A small gear sits in a round pocket in the side of a gripper's body. This cap closes the pocket and steadies the gear's axle. Depths are in millimetres from the body's side face.

- Pocket: 17.1 bore, opening to 17.46 toward the face. An O-ring, 15x1, must seal in the 17.1 part, which begins at 1.7. From 2.9 inward the bores of two shafts break through its wall.
- A spiral retaining ring, 0.46 thick and 15.4 inside, bears on its outer side at 0.65.
- Axle: 4.763 dowel on the pocket's centre, ending at 1.2. The cap carries its outer end, with up to 310 N sideways.
- The gear's outer face lies at 3.68 and needs a little end float. Two shafts pass beside the gear and must not be touched; at the pocket's wall they come up to 3.85.
- Nothing may stand out of the side face.
- Coolant outside, grease inside; 1,000 a year.

The axle ends only 1.2 mm below the face, so the middle of the cap has to be higher than its rim. A 13.5 mm boss rises 1 mm through the retaining ring, covers the axle with a 0.7 mm floor, and stays 0.1 mm under the face.

The rim is 17.09 mm across and 2.4 mm thick, with the seal groove in its edge. Rim and axle hole each have 0.01 mm of play, so the cap really does carry the axle. Over about 2.1 mm of hole, 310 N makes 32 MPa, which 6061-T6 takes.

On the inside a 12 mm hub stands 0.1 mm proud. It meets the gear before the rim can reach the shafts. Rim, groove and hole are turned in one chucking, so the axle stays central, and the cap is anodised. The sizes given hold after anodising: a coat 0.01 mm thick grows by half its thickness on each surface, which adds 0.01 mm to the rim's diameter and takes 0.01 mm from the hole's, all the play there is. So the rim is turned smaller and the hole larger by that much.

CAD program (CadQuery, mm):

```python
"""Pinion cap."""

import cadquery as cq

INCH = 25.4
THIN_GLAND_W, THIN_GLAND_DEPTH = 1.2, 0.85  # for a cord of 1
EDGE = 0.2
AXLE_D = 3 / 16 * INCH
POCKET_D = 17.1
LID_PLAY = 0.01  # in the pocket and on the axle: the cap carries the axle's outer end
LID_D, LID_T, LID_EDGE, LID_BOSS_D, LID_BOSS_H = POCKET_D - LID_PLAY, 2.4, 0.15, 13.5, 1
LID_SEAL_AT = 1.35  # between its lead-in and where the shaft ways break into the pocket
LID_HUB_D, LID_HUB_FOOT_D, LID_HUB_H = 12, 14, 0.1  # the hub meets the pinion before the rim can reach the shafts
LID_HOLE = dict(d=AXLE_D + LID_PLAY, drill=4.5, depth=2.5, drilled=2.8, mouth_d=5.1)
LID_SEAL_GROOVE_D = POCKET_D - 2 * THIN_GLAND_DEPTH


def half_section(rows):
    """Half the section of a round shape about Z, from rows of (diameter, z)."""
    return cq.Workplane("XZ").polyline([(d / 2, z) for d, z in rows]).close()


def mouth(d, width, slope=1, at=0):
    return [(d + 2 * width, at), (d, at + width * slope)]


def reamed(d, drill, depth, drilled, mouth_d):
    return [(0, 0), *mouth(d, (mouth_d - d) / 2), (d, depth), (drill, depth), (drill, drilled), (0, drilled)]


def groove(d, floor_d, middle, width):
    """Rows of a groove in a round face of diameter d."""
    return [(d, middle - width / 2), (floor_d, middle - width / 2), (floor_d, middle + width / 2), (d, middle + width / 2)]


def pinion_cap_rows():
    """The rim's inner face lies on z = 0."""
    top = LID_T + LID_BOSS_H
    return [(0, -LID_HUB_H), (LID_HUB_D, -LID_HUB_H), (LID_HUB_FOOT_D, 0), (LID_D - 2 * LID_EDGE, 0), (LID_D, LID_EDGE),
            *groove(LID_D, LID_SEAL_GROOVE_D, LID_SEAL_AT, THIN_GLAND_W),
            (LID_D, LID_T), (LID_BOSS_D, LID_T), (LID_BOSS_D, top - EDGE), (LID_BOSS_D - 2 * EDGE, top), (0, top)]


cap = half_section(pinion_cap_rows()).revolve(360, (0, 0, 0), (0, 1, 0))
bore = half_section(reamed(**LID_HOLE)).revolve(360, (0, 0, 0), (0, 1, 0)).translate((0, 0, -LID_HUB_H))

result = cap.cut(bore)
```
